The upper arm of an industrial robot is open on both sides, and each side needs a lid. One lid hides a belt drive, the other the cables; the same part should fit both. That makes 600 a year.

Coordinates are from the lower joint's centre, across and then up the arm.

- Rim of the arm: two 100 mm rounds, 280 mm apart, joined by a waist 80 mm wide with 60 mm blends.
- M5 threads at (0, -44), (±33, 48), (±33, 140), (±33, 232) and (0, 324).
- A 1 mm rubber gasket lies on the rim and should be squeezed to 0.8 mm, no more.
- Belt pulleys turn inside and stand 5.5 mm out past the rim.
- On the cable side a guide, 65 mm across and centred on the lower joint, stands 5.7 mm out past the rim. It stays still while the arm turns.
- The arm swings close to fixtures and hands: no sharp outer edges, and no screw head above the outer face.
- Indoors, IP40, opened for service.

The cable guide decides the depth. A pocket 5.7 mm deep, plus 0.8 mm of gasket, leaves 0.8 mm over it, and 1 mm over the pulleys. With a 2.5 mm skin the cover is 8.2 mm thick.

It is milled from 6061-T6 plate and painted. The outline follows the arm's rim. The outer edge has a 7 mm chamfer, which takes the sharp corner off the face. The pocket stays 8 mm inside the edge, because nearer the edge the chamfer would thin the skin.

At each screw a boss stands in the pocket, and below it a land 8.5 mm across and 0.8 mm high. The land meets the arm's metal and stops the gasket at the right squeeze, however hard the screw is tightened.

The heads sit in 11 mm counterbores, 6.5 mm deep, 1.5 mm below the face. The counterbores run out into the chamfer, since the screws are only 6 to 7 mm from the edge. On that side the heads stand free of the sloping surface, though still below the outer face.

Where the counterbores cut the slope, they leave edges of down to 45°, and where they cut the face, square ones. These are too sharp for an arm that swings close to hands, so each mouth is broken by 0.3 mm all round before the cover is painted. It is done by hand, with a deburring blade: at the two end screws the slope comes down to the counterbore's floor, 1.7 mm above the cover's underside, and leaves no wall to mill a chamfer on. The program shows the mouths unbroken. The lower outside edge, by the gasket, has a milled chamfer of 0.3 mm.

The part in build123d (millimetres):

```python
"""Upper arm cover."""

import math
from dataclasses import dataclass, replace
from functools import cache
from build123d import *

Z = Vector(0, 0, 1)
CUT = Mode.SUBTRACT
UPPER_ARM = 280                        # between the centres of the arm's lower and upper joints
PITCH = {1.6: 0.35, 2: 0.4, 2.5: 0.45, 3: 0.5, 4: 0.7, 5: 0.8, 8: 1.25, 16: 1.5, 20: 1.5, 25: 1.5}
CLEARANCE = {1.6: 1.8, 2: 2.4, 2.5: 2.9, 3: 3.4, 4: 4.5, 5: 5.5, 8: 9}
CAP_HEAD = {1.6: (3, 1.5), 2: (3.8, 1.5), 2.5: (4.5, 2), 3: (5.5, 2.5), 4: (7, 3), 5: (8.5, 4), 8: (13, 6)}   # across, key
BUTTON_HEAD = {2.5: (4.7, 1.4), 3: (5.7, 1.65), 4: (7.6, 2.2)}                                              # across, high
COUNTERBORE = {2: 4.3, 2.5: 5, 3: 6, 4: 8, 5: 9.5, 8: 14}
SUNK_HEAD = 2.24                       # ISO 10642: head over thread
GASKET_SQUEEZED = 0.8
ARM_LAND = 8.5
ARM_R = 50
ARM_HALF = 40
ARM_BLEND = 60
ARM_Y = 64
ARM_COVER_Y, ARM_CHAMFER, ARM_COVER_SKIN, ARM_COVER_RIM = 73, 7, 2.5, 8
ARM_SCREW_PITCH = 92
ARM_SCREW_X = 33
ARM_SCREW_SINK = 11
EDGE_BREAK = 0.3                       # milled on the lower outside edge; by hand round the counterbores' mouths, which are drawn sharp


def point(frame, *p):
    return (frame * Pos(*p)).position


def way(frame, direction):
    return point(frame, direction) - frame.position


def facing(at, direction, x=None):
    return Plane(at, x_dir=x, z_dir=direction).location


def turn(outline, at=Location(), mode=Mode.ADD, lead=0.0, blend=0.0):
    """Revolves corners (diameter, z) about z; lead chamfers the square outside corners, blend rounds all."""
    line = [Vector(d / 2, z) for d, z in outline]
    sense = sum(a.cross(b).Z for a, b in zip(line, line[1:] + line[:1]))
    points = []
    for a, p, b in zip(line[-1:] + line, line, line[1:] + line[:1]):
        u, v = a - p, b - p
        square = lead and p.X > 0 and abs(u.dot(v)) < 1e-9 and v.cross(u).Z * sense > 0 and min(u.length, v.length) > 2.6 * lead
        points += [p + u.normalized() * lead, p + v.normalized() * lead] if square else [p]
    with BuildSketch(Plane.XZ) as half:
        Polygon(*points, align=None)
        if blend:
            fillet([v for v in half.vertices() if v.X > 0], blend)
    revolve(at * half.sketch, Axis(at.position, way(at, Z)), mode=mode)


def upright(sketch, z0, z1, mode=Mode.ADD):
    """Extrudes an (x, y) sketch."""
    extrude(Pos(0, 0, z0) * sketch, abs(z1 - z0), dir=Z * (z1 - z0), mode=mode)


def discs(d, *spots):
    with BuildSketch() as s:
        with Locations(*spots or [(0, 0)]):
            Circle(d / 2)
    return s.sketch


def bossed(edge, inset, spots, boss, blend):
    """The pocket inside a rim, with a blended boss round each screw."""
    with BuildSketch() as s:
        add(edge)
        offset(amount=-inset)
        with Locations(*spots):
            Circle(boss, mode=CUT)
        at_boss = [v for v in s.vertices() if any(abs(math.dist((v.X, v.Y), p) - boss) < 1e-4 for p in spots)]
        fillet([v for v in at_boss if abs(edge.wire().distance_to(v) - inset) < 1e-4], blend)
    return s.sketch


@dataclass(frozen=True)
class Holes:
    """Like holes: their mouths, and the way out of them. kind: drill, spot (flat floor), tap, ream, seat (bored H7) or mill."""
    d: float
    depth: float
    at: list
    out: Vector
    kind: str = "drill"
    through: bool = True
    head: tuple = ()       # counterbore: diameter, depth
    sink: float = 0        # countersink, or lead-in: diameter

    def placed(self, frame):
        return replace(self, at=[point(frame, p) for p in self.at], out=way(frame, self.out))

    @property
    def core(self):
        return round(self.d - PITCH[self.d], 1) if self.kind == "tap" else self.d

    @property
    def drilled(self):
        return self.depth + (2 * PITCH[self.d] if self.kind == "tap" and not self.through else 0)

    def threads(self):
        return [{"male": False, "d": self.d, "pitch": PITCH[self.d], "from": list(p), "to": list(p - self.out * self.depth)} for p in self.at]


def drill(*groups):
    cutters = []
    for h in groups:
        top = -h.head[1] if h.head else 0
        mouth = [(h.head[0], 0), (h.head[0], top)] if h.head else []
        mouth += [(h.sink, top), (h.d, top - (h.sink - h.d) / 2)] if h.sink else [(h.d, top)]
        floor = [(h.d, -h.depth)] + ([(h.core, -h.depth), (h.core, -h.drilled)] if h.drilled > h.depth else [])
        section = Face(Wire.make_polygon([(d / 2, 0, z) for d, z in [(0, 0), *mouth, *floor, (0, -h.drilled)]]))
        cutters += [facing(p, h.out) * Solid.revolve(section, 360, Axis.Z) for p in h.at]
    add(cutters, mode=CUT)


@dataclass(frozen=True)
class Screws:
    """Like screws: where their heads bear, and the thickness that they clamp."""
    m: float
    length: float
    grip: float
    at: list
    out: Vector
    norm: str = "ISO4762"

    def placed(self, frame):
        return replace(self, at=[point(frame, p) for p in self.at], out=way(frame, self.out))

    def clear(self, sunk=0, wide=0, skip=0):
        """The holes in what is clamped: counterbored by sunk, or starting skip under the head."""
        head = (wide or COUNTERBORE[self.m], sunk) if sunk else ()
        sink = SUNK_HEAD * self.m if self.norm == "ISO10642" else 0
        return Holes(CLEARANCE[self.m], self.grip + sunk - skip, [p + self.out * (sunk - skip) for p in self.at], self.out, head=head, sink=sink)

    def tapped(self, through=0):
        depth = through or round(self.length - self.grip + 1.5 * PITCH[self.m] + 0.15, 1)
        return Holes(self.m, depth, [p - self.out * self.grip for p in self.at], self.out, "tap", bool(through))

    def fitted(self, *frames):
        return [frame * facing(p, self.out) * make_screw(self.norm, self.m, self.length) for frame in frames for p in self.at]

    @property
    def bought(self):
        return f"{self.norm} M{self.m}x{self.length}"


@cache
def make_screw(norm, m, length):
    shank = [(0, -length), (0.78 * m, -length), (m, 0.11 * m - length)]
    head, key = CAP_HEAD[m]
    with BuildPart() as p:
        if norm == "ISO4762":
            top = m
            turn([*shank, (m, 0), (head, 0), (head, 0.9 * m), (0.91 * head, m), (0, m)])
        elif norm == "ISO7380":
            (head, top), key = BUTTON_HEAD[m], 0.62 * m
            turn([*shank, (m, 0), (head, 0), (head, 0.15 * top), (0.8 * head, 0.68 * top), (0.45 * head, top), (0, top)])
        elif norm == "ISO10642":
            top, key = 0, 0.62 * m
            turn([*shank, (m, (1 - SUNK_HEAD) * m / 2), (SUNK_HEAD * m, 0), (0, 0)])
        else:
            top, key = 0, 0.5 * m
            turn([*shank, (m, 0), (0, 0)])
        with BuildSketch(Plane.XY.offset(top)):
            RegularPolygon(key / 2, 6, major_radius=False)
        extrude(amount=-0.45 * m, mode=CUT)
    return p.part


ARM_SCREWS = [(0, UPPER_ARM / 2 + k * ARM_SCREW_PITCH) for k in (-2, 2)] + [(x, UPPER_ARM / 2 + k * ARM_SCREW_PITCH) for k in (-1, 0, 1) for x in (-ARM_SCREW_X, ARM_SCREW_X)]
ARM_COVER_T, ARM_COVER_SINK = ARM_COVER_Y - ARM_Y - GASKET_SQUEEZED, 6.5
ARM_COVER_SCREWS = Screws(5, 8, ARM_COVER_T - ARM_COVER_SINK + GASKET_SQUEEZED, [Vector(x, z, ARM_COVER_T - ARM_COVER_SINK) for x, z in ARM_SCREWS], Z)


@cache
def arm_outline():
    with BuildSketch() as s:
        Rectangle(2 * ARM_HALF, UPPER_ARM, align=(Align.CENTER, Align.MIN))
        with Locations((0, 0), (0, UPPER_ARM)):
            Circle(ARM_R)
        fillet([v for v in s.vertices() if abs(abs(v.X) - ARM_HALF) < 1e-6], ARM_BLEND)
    return s.sketch


ARM_COVER_HOLES = {"Cover screws": ARM_COVER_SCREWS.clear(ARM_COVER_SINK, ARM_SCREW_SINK)}


@cache
def arm_cover_pocket():
    return bossed(arm_outline(), ARM_COVER_RIM, ARM_SCREWS, ARM_SCREW_SINK / 2 + 2, 5.5)


with BuildPart() as p:
    upright(arm_outline(), 0, ARM_COVER_T)
    chamfer(p.edges().group_by(Axis.Z)[-1], ARM_CHAMFER)
    chamfer(p.edges().group_by(Axis.Z)[0], EDGE_BREAK)
    upright(arm_cover_pocket(), 0, ARM_COVER_T - ARM_COVER_SKIN, CUT)
    upright(discs(ARM_LAND, *ARM_SCREWS), -GASKET_SQUEEZED, 0)
    drill(*ARM_COVER_HOLES.values())

result = p.part
```
